A small solar panel, 25 mm wide and 30 mm long with a flat back, has to be held above the deck of a toy car by a parent without liquid glue. From the deck's centre, with y forward, the panel is centred at (0, 4) mm over a slot of 9 × 27 mm. A screw head at (-7, -10.5) reaches 1.7 mm above the deck under the panel's rear edge, and the metal foot that it clamps ends at y = -8.4 mm. Two solder joints, 2.5 mm across, hang from the panel's back at (-1, -9) and (9, -9). The gap between deck and panel may be 3.5 mm at most. Expect a 50 N press on the panel, and 100,000 cars a year.

Double-sided foam tape sticks and spaces in one step, and is cut from the roll on a steel-rule die.

The screw head sets the thickness: 2 mm leaves 0.3 mm under the panel. The joints set the rear edge. The pad is 23 × 25 mm and starts at y = -7 mm, which is 0.75 mm ahead of the joints and 1.4 mm ahead of the metal foot. On the other three sides it stops 1 mm inside the panel, so no sticky edge shows. The corners are rounded to 1 mm.

About 355 mm² of it bears on the deck beside the slot, so a 50 N press makes 0.14 MPa. Foam gives noticeably at that pressure, and the panel's rear edge may come down on the screw head. This has to be tested with the chosen tape.

The part in OpenSCAD (millimetres):

```openscad
// Adhesive pad. Its underside is on z = 0, and its middle, here the origin, lies at (0, 5.5) from the deck's centre.

$fn = 96;

pad_w = 23;
pad_l = 25;  // it bears the panel up to the solder joints and the metal foot
pad_t = 2;  // lifts the panel over the screw head
pad_r = 1;

linear_extrude(pad_t)
    offset(r = pad_r)
        square([pad_w - 2 * pad_r, pad_l - 2 * pad_r], center = true);
```
